A telescopic boom slides out over a roller under the outer boom's mouth. Two of these parts hold the roller's pin, one at each end.

Datum: the lower front edge of the mouth block, on the boom's centre plane; forward and up are positive (mm).
- Block: 130 wide, 70 long to the rear, with a flat underside
- A base plate, 91.8 wide, 70 long and 15 thick, is bolted under the block. The parts attach to its two ends.
- Pin: 20 in diameter, at 27 forward and 8 up
- Roller: 50 in diameter; it needs 91.8 between the two parts.
- The sliding boom's underside is at 35 up and reaches 50 to each side. Don't touch it. A track strip under it, 78 wide and 2 thick, runs on the roller.
- The sliding boom's two arm plates, from 50 to 58 to each side, pass under the parts with their top edges 40 below the datum. Don't touch them either.
- Load: 28 kN downward on the roller, shared by both parts
- Outdoors. 120 a year.

Each lug takes 14 kN on a pin that overhangs the mouth by 27 mm, so it is a short, deep bracket. I laser cut it from 15 mm S355 and weld it to the base plate's end. The pin holes of a pair are reamed in line afterwards.

- **Depth:** at the mouth's front face the lug is about 32 mm deep. The stress there is 14 × 27 = 378 N m over 2,590 mm³, or 146 MPa. The lug's lowest point is 35 mm below the datum, 5 mm over the arm plates, so it can't go much deeper.
- **Top edge:** it lies flush with the base and bears on the block. Its rear end is the heel against which the bolts hold the overhanging load.
- **Hollow:** a 6 mm radius at the block's front corner lets the lug rise to the pin without a sharp notch.
- **Eye:** a 20 mm radius tops out at 28 mm, 7 mm under the sliding boom. Pin pressure is 14,000 / (20 × 15) = 47 MPa.

Zinc plating follows welding.

The part in build123d (millimetres):

```python
"""Runner lug. Its top edge bears on the mouth block.

The origin is the boom's pivot, x runs forward along the boom and y up; the brief's datum lies at (1090, 75).
"""

import cmath
import math
from build123d import *

BOOM_RISE = 160  # the boom's axis above its pivot
EYE_BUSH = (20, 23, 20, 30, 1.5)
EYE_D = EYE_BUSH[0]
OUTER = 120
INNER = 100
OUTER_U = (-300, 1090)
MOUTH_L = 70
MOUTH_T = 5
MOUTH_HALF = OUTER / 2 + MOUTH_T
TRACK_T = 2
RUNNER_D = 50
RUNNER_U = 1117
RUNNER_BASE_T = 15
MOUTH_BLOCK_T = 20
RUNNER_V = BOOM_RISE - INNER / 2 - TRACK_T - RUNNER_D / 2


def belt(*wheels):
    """The face inside a belt that runs anticlockwise round circles (x, y, radius); a negative radius is a hollow."""
    runs, edges = [], []
    for (x0, y0, r0), (x1, y1, r1) in zip(wheels, wheels[1:] + wheels[:1]):
        span = complex(x1 - x0, y1 - y0)
        angle = cmath.phase(span) + math.asin((r0 - r1) / abs(span))
        out = Vector(math.sin(angle), -math.cos(angle))
        runs.append((Vector(x0, y0) + out * r0, Vector(x1, y1) + out * r1))
    for (start, end), (following, _) in zip(runs, runs[1:] + runs[:1]):
        edges.append(Edge.make_line(start, end))
        if (following - end).length > 1e-6:
            edges.append(Edge.make_tangent_arc(end, end - start, following))
    return Face(Wire(edges))


def holes(diameter, *points):
    with Locations(*points):
        Circle(diameter / 2, mode=Mode.SUBTRACT)


RUNNER_BASE_V = BOOM_RISE - MOUTH_HALF - MOUTH_BLOCK_T - RUNNER_BASE_T

low, high, rear = RUNNER_BASE_V - 6, RUNNER_BASE_V + RUNNER_BASE_T, OUTER_U[1] - MOUTH_L
with BuildPart() as plate:
    with BuildSketch():
        add(belt((rear, high, 0), (rear, low, 0), (RUNNER_U - 8, RUNNER_BASE_V, 20), (RUNNER_U, RUNNER_V, 20), (OUTER_U[1], high + 6, -6)))
        holes(EYE_D, (RUNNER_U, RUNNER_V))
    extrude(amount=RUNNER_BASE_T)

result = plate.part
```
